- A small deck above a multirotor's autopilot. It holds the satellite receiver's stalk and one edge of the computer's cover.
- Datum: aircraft centre, x forward, mm.
- It rests on four M3 threaded posts at (48, ±20) and (-48, ±26).
- The stalk's foot, 16 across and 29 wide over its ears, is bolted at (-74, ±10) with M3.
- The cover is bolted at (-10, 17) and (12, 17) with M3.
- The autopilot's top lies 11 below, with plugs in it. Its status lamp, at (32, 0), has to be seen from above.
- Worst load: about 25 N down at the stalk in a hard landing (estimate).
- A satellite antenna and a compass sit above. Dry weather.
- 10 a year.

Everything here bolts to one flat level, so a routed sheet does the job. Glass-epoxy, 1.6 mm thick, is non-magnetic and does not disturb the compass or the antenna above it.

The stalk stands 26 mm behind the rear posts, so that end is a cantilever. In a hard landing 25 N x 26 mm = 650 N mm acts on the section through the post holes, 63 mm wide less two 3.2 mm holes. That gives about 27 MPa, far below what the laminate bears.

The deck is 52 mm wide over most of its length. It widens to 63 mm at the rear posts, to keep about 4 mm of material outside their holes, then tapers to the tail while still carrying the whole foot. A 24 x 12 mm slot across the deck shows the lamp.

The part in build123d (millimetres):

```python
"""Accessory deck."""

from build123d import *

PLATE = 1.6
M3_HOLE = 3.2
LAMP_X = 32
LAMP_SLOT = (24, 12)
DECK_POSTS = [(x, side * y) for x, y in ((-48, 26), (48, 20)) for side in (-1, 1)]  # the rear pair stands wider, clear of the plugs in the autopilot's rear end
UPPER_DECK_OUTLINE = [(54, 26, 6), (-34, 26, 10), (-43, 31.5, 6), (-54, 31.5, 6), (-88, 15, 8)]
GPS_X = -74
STALK_FOOT_PITCH = 20
STALK_SCREWS = [(GPS_X, side * STALK_FOOT_PITCH / 2) for side in (1, -1)]
COVER_SCREWS = [(-10, 17), (12, 17)]


def rounded(corners, mirrored=False):
    """A polygon of (x, y, radius) corners; mirrored adds its other half."""
    corners = corners + [(x, -y, r) for x, y, r in corners[::-1]] * mirrored
    with BuildSketch() as outline:
        Polygon(*[corner[:2] for corner in corners], align=None)
        for x, y, r in corners:
            fillet(outline.vertices().sort_by_distance((x, y, 0))[0], r)
    face = outline.face()
    return face if face.normal_at().Z > 0 else -face


with BuildPart() as deck:
    with BuildSketch():
        add(rounded(UPPER_DECK_OUTLINE, mirrored=True))
        with Locations(*DECK_POSTS, *COVER_SCREWS, *STALK_SCREWS):
            Circle(M3_HOLE / 2, mode=Mode.SUBTRACT)
        with Locations((LAMP_X, 0)):  # over the autopilot's lamp
            SlotOverall(*LAMP_SLOT, rotation=90, mode=Mode.SUBTRACT)
    extrude(amount=PLATE)

result = deck.part
```
